- Closes the back of a robot's base and carries every connector that enters it. 200 a year.
- Box behind it: opening 108 wide × 94 high; four M4 threads at ±59, ±42 from its centre. Keep the outline within 130 × 115.
- Power socket: 63.5 square flange, 50 round body behind, four M4 on a 49.2 square.
- Signal socket: 33.3 square flange, 26 round body behind, four M3 on a 27 square.
- One 9-pole D-sub, with M3 jack posts 25 apart.
- Four air unions, M10 × 1, hexagon 12 across flats.
- One M4 earth screw.
- Plugs are pushed and pulled by hand in a dusty workshop. Once it is on, there is hardly room to reach behind it.

There is hardly room to hold a nut behind this plate, so every connector must screw into the plate itself. That asks for steel thick enough to tap. At 4 mm an M4 thread has 5.7 turns and an M10 × 1 has four.

I cut the 127 × 106 outline and the socket openings by laser from S235, then drill and tap. The two round openings are 0.6 larger than the socket bodies.

The power socket takes most of the room, so it sits at (21, 8). The signal socket fits beside it at (−30, 26), with 2.6 mm between the flanges. The D-sub and the unions share a row below, at −36. A union measures 13.9 across its corners, so at a pitch of 14 each clears its neighbours as it turns. That leaves only 1.1 mm beside a hexagon, too little for a spanner's jaw. So the unions go in before the power socket, one by one from x = 2 to x = 44, with the spanner held from the free side. The earth screw takes the free spot at (−44, −14).

CAD program (CadQuery, mm):

```python
"""Connector plate."""

import cadquery as cq

CLEARANCE = {3: 3.4, 4: 4.5, 5: 5.5, 6: 6.6, 8: 9, 10: 11, 12: 13.5, 16: 18}  # ISO 273 medium


def corners(x, y):
    return [(x, y), (-x, y), (-x, -y), (x, -y)]


def around(centres, points):
    return [(x + u, y + v) for x, y in centres for u, v in points]


PLATE_SCREWS = corners(59, 42)

PANEL_THICK = 4  # of this plate
# place on the connector plate, pitch of the screws, screw, rear
SIGNAL_SOCKET = ((-30, 26), 27, 3, 26)  # MIL-DTL-26482, shell 18, insert 18-32
POWER_SOCKET = ((21, 8), 49.2, 4, 50)  # MIL-DTL-5015, shell 36, insert 36-7
SOCKETS = (SIGNAL_SOCKET, POWER_SOCKET)
BASE_UNIONS, BASE_DSUB, EARTH_AT = [(x, -36) for x in (2, 16, 30, 44)], (-30, -36), (-44, -14)
DSUB_SCREWS = [(-12.5, 0), (12.5, 0)]  # D-sub 9, DIN 41652
DSUB_REAR = [(-8.25, -5.35), (8.25, -5.35), (10.15, 5.35), (-10.15, 5.35)]  # its rear shell, 19.3 x 10.7
DSUB_ROUNDED = 2.6
DSUB_GAP = 0.35

dsub_cut_out = (
    cq.Workplane("XY")
    .polyline(DSUB_REAR)
    .close()
    .offset2D(DSUB_GAP, "intersection")
    .extrude(PANEL_THICK)
    .edges("|Z")
    .fillet(DSUB_ROUNDED + DSUB_GAP)
    .translate((*BASE_DSUB, 0))
)

plate = (
    cq.Workplane("XY")
    .rect(127, 106)
    .extrude(PANEL_THICK)
    .edges("|Z")
    .fillet(4)
    .cut(dsub_cut_out)
    .faces(">Z")
    .workplane(origin=(0, 0, PANEL_THICK))
)

for at, pitch, screw, rear in SOCKETS:
    plate = (
        plate.pushPoints([at])
        .hole(rear + 0.6)
        .pushPoints(around([at], corners(pitch / 2, pitch / 2)))
        .hole(screw)
    )

result = (
    plate.pushPoints(around([BASE_DSUB], DSUB_SCREWS))
    .hole(3)
    .pushPoints(BASE_UNIONS)
    .hole(10)
    .pushPoints([EARTH_AT])
    .hole(4)
    .pushPoints(PLATE_SCREWS)
    .hole(CLEARANCE[4])
)
```
